On each of three long fingers of a soft robotic glove, a cover runs over the knuckle and carries the rigid blocks of an air-driven column, which move apart as the finger curls. Its lower end laps the glove's back panel, where the hand is broad and nearly flat (about 22 mm radius), and its upper end, about 45 mm further on, is sewn to a finger band 17.9 mm in outside diameter. A tape that must not stretch will be sewn along each edge, about 5 mm below the cover's crown at the knuckle, and the joint bends by another 70° from rest; 60,000 covers are needed a year.

The edges must keep their length while the crown grows by about 1.22 rad x 5 mm = 6 mm over the knuckle. A knit that stretches along the finger only allows this, and it does not let the blocks wander sideways. It is 1.5 mm thick.

The cover changes from nearly flat to tightly round within 45 mm. Flat-cut cloth would pucker there, so the knit is heat-set over a last and trimmed.

Its inner radius falls from about 22.7 mm at the hand to 8.65 mm at the finger band, which lets a stitch draw it 0.3 mm into the band. The strip is trimmed to 21 mm at the hand. At the band it narrows to about 20 mm and reaches nearly half round the finger. Seen from above, the edges are nearly straight, which leads both tapes along the finger's sides.

The model, in CadQuery:

```python
"""Knuckle strip. The back of a finger: knit that stretches along the finger only, bound on both edges with a hem tape that does not. A digit's two strips meet on its first loop."""

import math
import cadquery as cq

X, Y, Z = (1, 0, 0), (0, 1, 0), (0, 0, 1)
HAND = cq.Location((-3, -1, 68), Y, 7)
FOLD_PITCH = 2.6
NECK_GAP = 0.5
REST_BEND, SKEW = 8, 12  # degrees: the bend between a collar's two sockets, and its slant to the side
COLLAR_L = 7
FOOT = 10
SOCKET_Z = (COLLAR_L + NECK_GAP) / 2
MIDDLE = dict(root=(-1.5, -38, 42), turn=(-4, 3, -3.5), twist=-1, folds=(5, 5, 5, 5, 4, 4), joint=2.5, loop=4.1, drift=(0.5, -2))
CLOTH, SINK = 1.5, 0.3  # a stitch draws a block this far into the cloth
STRIP_W, STRIP_FROM, STRIP_FLARE = 21, 1.65, 14  # the strip begins so many sections from the root, with a radius that much wider
STRIP_EDGES = (6, 1)  # its edges' height over the finger's axis: at the root, and at the seam on the first loop
LOOP_R = 7.95
LOOP_T = 1
DRAPE_R = LOOP_R + LOOP_T - SINK
FINGER_Y = FOOT + CLOTH + DRAPE_R - SINK


def pos(x, y, z):
    return cq.Location((x, y, z))


def rot(axis, angle):
    return cq.Location((0, 0, 0), axis, angle)


def kink(skew=SKEW):
    """The slant of a block's socket."""
    return rot(Z, -skew) * rot(X, -REST_BEND / 2) * rot(Z, skew)


def column():
    """The frames of the digit's blocks, from the root block to the tip cap."""
    to_socket = pos(0, 0, SOCKET_Z)
    lean, tilt, roll = MIDDLE["turn"]
    blocks = [HAND * pos(*MIDDLE["root"]) * rot(Y, lean) * rot(X, tilt) * rot(Z, roll)]
    for k, folds in enumerate(MIDDLE["folds"]):
        section = pos(0, 0, folds * FOLD_PITCH + NECK_GAP)
        skew = SKEW if k else SKEW - MIDDLE["twist"]
        blocks.append(blocks[-1] * to_socket * kink(skew) * section * kink() * to_socket)
    return blocks


stations = column()


def spot(frame, x, y, z):
    return cq.Vector(*(frame * pos(x, y, z)).toTuple()[0])


def way(frame, x, y, z):
    return (spot(frame, x, y, z) - spot(frame, 0, 0, 0)).normalized()


def facing(origin, along, across):
    """A frame with z along one direction and x as near as it can be to another."""
    along = along.normalized()
    return cq.Location(cq.Plane(origin, across - along * across.dot(along), along))


def along_column(s, x, y):
    """A point beside the column, s sections from its root, on an arc from block to block."""
    k = min(int(s), len(stations) - 2)
    a, b = (spot(f, x, y, 0) for f in stations[k : k + 2])
    t, turn = s - k, way(stations[k + 1], 0, 0, 1) - way(stations[k], 0, 0, 1)
    return a + (b - a) * t - turn * ((b - a).Length * t * (1 - t) / 2)


def finger_frame(s):
    """In the middle of the finger, with z along it and y toward the palm."""
    last, joint = len(stations) - 1, MIDDLE["joint"]
    start, end = MIDDLE["drift"]
    drift = start + (end - start) * (s - joint) / (last - joint)
    before, here, after = (along_column(s + step, drift, math.sqrt(FINGER_Y**2 - drift**2)) for step in (-0.2, 0, 0.2))
    return facing(here, after - before, way(stations[min(round(s), last)], 1, 0, 0))


# Where the strip begins and ends, in sections from the root.
start, end = STRIP_FROM, MIDDLE["loop"]


def drape(s):
    """The centre and the inner radius of the cloth over a finger. It hugs the finger from the first loop on, and flattens over the knuckle, where the hand is solid."""
    flare = STRIP_FLARE * (max(end - s, 0) / (end - start)) ** 4
    return finger_frame(s) * pos(0, flare, 0), DRAPE_R + flare


def strip_lie():
    """The strip's frame, in the plane of its edges and at its lower end, and its length."""
    a, b = (spot(finger_frame(s), 0, -height, 0) for s, height in zip((start, end), STRIP_EDGES))
    return facing(a, b - a, way(finger_frame(end), 1, 0, 0)), round((b - a).Length, 1)


frame, length = strip_lie()


def strip_last(layers=0):
    """The form under the strip, in the strip's frame."""
    rings = [drape(start - 0.15 + (end - start + 0.4) * k / 6) for k in range(7)]
    return cq.Workplane(
        obj=cq.Solid.makeLoft(
            [
                cq.Wire.makeCircle(r + layers * CLOTH, cq.Vector(0, 0, 0), cq.Vector(0, 0, 1)).moved(frame.inverse * at * rot(Z, 90))
                for at, r in rings
            ]
        )
    )


FAR = 100

result = (
    cq.Workplane("XY")
    .box(STRIP_W, FAR, length, centered=(True, False, False))
    .translate((0, -FAR, 0))
    .intersect(strip_last(1))
    .cut(strip_last())
)
```
